This piece carries a robot head's turning spindle and its servo. It hangs from the shoulders' deck.

Datum: turn axis at desk level; y back, z up.
- Deck underside z = 79, 7.5 mm thick, with a 35.4 mm hole centred at y = 6. M4 threads at (±27, -10), (±27, 22); 3.6 mm peg hole at (0, -19).
- Above the deck, room narrows from 37 mm across (centre y = 6, z = 86.5) to 25 mm on the axis at z = 186.
- Bearings 12 × 18 × 4, outer faces at z = 49 and 200. Spindle 14 mm.
- Servo: shaft down at (0, 40), tabs against z = 49, holes at x = 14 and -34, y = 35 and 45. Case x -30 to 10, y 30 to 50, up to z = 77; lead leaves toward +x at z = 73.
- The gear's stop, radius 17.5 to 22 and 60° wide, reaches z = 54 in front and needs ±65°.

Loads: 7 N·m tilting for an instant; 2.9 N·m from the servo. Warm servo. 60 yearly.

Bearings and servo belong in one piece, because the gear centres then depend on one print. It is PETG, which takes a servo's warmth better than PLA. It is printed upright on its foot, and both bearing seats are then bored and faced.

The bearings sit at the two ends, 147 mm apart between centres, so 7 N·m becomes 48 N at each. At the deck that bends the column with about 5.3 N·m. Its section there is 35 mm across, with the 16 mm bore 6 mm off its middle. It sees about 1.7 MPa, which is low even across the layers. The column tapers to 23 mm and keeps 1 mm off its surroundings.

The foot is a thick block. Four M4 screws go up through 6 mm of it, from deep counterbores. The servo slides into a pocket from behind, and a notch lets its lead out. Inserts take the tab screws.

A groove of 190° in the underside takes the gear's 60° stop and lets it swing 65° each way. A peg in front locates the foot on the deck.

The model, in FreeCAD:

```python
"""Post."""

import FreeCAD as App
import Part
from FreeCAD import Vector

TURN_RANGE = 60
FAR = 300
SLIDE = 0.2  # play at each side of a printed fit
DECK_Z = 86.5
DECK_THICK = 7.5
CLEAR = {2: 2.4, 3: 3.4, 4: 4.5}  # holes for screws, ISO 273
INSERT = {2: (3, 4), 3: (4, 5), 4: (5, 6)}  # heat-set inserts: diameter, length
LEAD_IN = 0.5
PRESS = 0.06
SERVO = dict(case=(-10, 30), wide=20, holes=[(x, y) for x in (-14, 34) for y in (-5, 5)])
BEARING_6701 = (12, 14.4, 14.9, 18, 4)
GEAR_MODULE = 2
GEAR_TEETH = 20
GEAR_CENTRES = GEAR_MODULE * GEAR_TEETH
POST_Z = 49
POST_TOP = 200
POST_D = 23
POST_BORE = 16
POST_FLANGE = 6
POST_NECK = 186
POST_ROOT_D, POST_COUNTERBORE, LEAD_NOTCH_Z = 35, 8.4, 68
POST_PLAN = [(-16, -26), (16, -26), (34, -15), (34, 30), (22, 30), (22, 50), (-42, 50), (-42, 22), (-34, 12), (-34, -15)]
POST_SCREWS, POST_PEG = [(x, y) for x in (-27, 27) for y in (-10, 22)], (0, -19)
DECK_UNDER = DECK_Z - DECK_THICK
STOP_R, STOP_ARC, STOP_DEEP, STOP_ANGLE = (17.5, 22), 60, 5, TURN_RANGE + 5
PEG = (3, 2.4)


def block(xs, ys, zs):
    return Part.makeBox(xs[1] - xs[0], ys[1] - ys[0], zs[1] - zs[0], Vector(xs[0], ys[0], zs[0]))


def bores(places, d, start, end):
    """Holes, or bosses, along the way of each place, a point and a direction."""
    return [Part.makeCylinder(d / 2, end - start, point + way * start, way) for point, way in places]


def insert_holes(places, size=3, more=1.5):
    return bores(places, INSERT[size][0], -INSERT[size][1] - more, 0)


def seat_bores(places, d, deep):
    """Seats with a lead-in, sunk under each place."""
    lead_ins = [Part.makeCone(d / 2 - LEAD_IN, d / 2 + 2 * LEAD_IN, 3 * LEAD_IN, point - way * (2 * LEAD_IN), way) for point, way in places]
    return bores(places, d, -deep, 0) + lead_ins


def peg(point, high=PEG[1]):
    """A locating peg with a lead-in."""
    shank = Part.makeCylinder(PEG[0] / 2, high - LEAD_IN, point)
    tip = Part.makeCone(PEG[0] / 2, PEG[0] / 2 - LEAD_IN, LEAD_IN, point + Vector(0, 0, high - LEAD_IN))
    return shank.fuse(tip)


Z = Vector(0, 0, 1)
POST_FIXES = [(Vector(x, y, DECK_UNDER), -Z) for x, y in POST_SCREWS]
POST_ROOT = (0, (POST_ROOT_D - POST_D) / 2)  # the post thickens toward the back, where there is room above the deck
TURN_SERVO_FIXES = [(Vector(-x, GEAR_CENTRES + y, POST_Z), -Z) for x, y in SERVO["holes"]]


def post_column():
    """The post above the deck."""
    circles = [Part.Wire(Part.makeCircle(d / 2, Vector(*centre, z))) for d, centre, z in ((POST_ROOT_D, POST_ROOT, DECK_Z), (POST_D, (0, 0), POST_NECK))]
    neck = Part.makeCylinder(POST_D / 2, POST_TOP - POST_NECK, Vector(0, 0, POST_NECK))
    neck = neck.makeChamfer(LEAD_IN, [e for e in neck.Edges if e.BoundBox.ZMin > POST_TOP - LEAD_IN])
    return Part.makeLoft(circles, True, True).fuse(neck)


def stop_sector(radii, arc, start, end):
    """A piece of a ring about the turn axis, with its middle in front."""
    inner, outer = [Part.makeCylinder(r, end - start, Vector(0, 0, start), Z, angle) for r, angle in zip(radii, (360, arc))]
    return outer.cut(inner).rotated(Vector(0, 0, 0), Z, -90 - arc / 2)


(near, far), servo_front = SERVO["case"], GEAR_CENTRES - SERVO["wide"] / 2 - SLIDE

outline = [Vector(x, y, POST_Z) for x, y in POST_PLAN]
post = Part.Face(Part.makePolygon(outline + outline[:1])).extrude(Vector(0, 0, DECK_UNDER - POST_Z))
post = post.makeFillet(2, [e for e in post.Edges if e.BoundBox.ZLength > 1])
root = Part.makeCylinder(POST_ROOT_D / 2, DECK_Z - DECK_UNDER, Vector(*POST_ROOT, DECK_UNDER))
post = post.fuse(root).fuse(post_column()).removeSplitter()

post = post.cut(block((-far - SLIDE, SLIDE - near), (servo_front, FAR), (POST_Z, DECK_UNDER)))  # the servo slides in from behind
post = post.cut(block((0, FAR), (POST_PLAN[3][1], FAR), (LEAD_NOTCH_Z, DECK_UNDER)))
post = post.cut(stop_sector((STOP_R[0] - 1, STOP_R[1] + 1), STOP_ARC + 2 * STOP_ANGLE, POST_Z, POST_Z + STOP_DEEP + 1))
post = post.cut(Part.makeCylinder(POST_BORE / 2, POST_TOP - POST_Z, Vector(0, 0, POST_Z)))
post = post.cut(seat_bores([(Vector(0, 0, POST_Z), -Z), (Vector(0, 0, POST_TOP), Z)], BEARING_6701[3] - PRESS, BEARING_6701[4]))
post = post.fuse(peg(Vector(*POST_PEG, DECK_UNDER)))
post = post.cut(bores(POST_FIXES, CLEAR[4], 0, POST_FLANGE))
post = post.cut(bores(POST_FIXES, POST_COUNTERBORE, POST_FLANGE, DECK_UNDER - POST_Z))
post = post.cut(insert_holes(TURN_SERVO_FIXES))

result = post.removeSplitter()
Part.show(result)
```
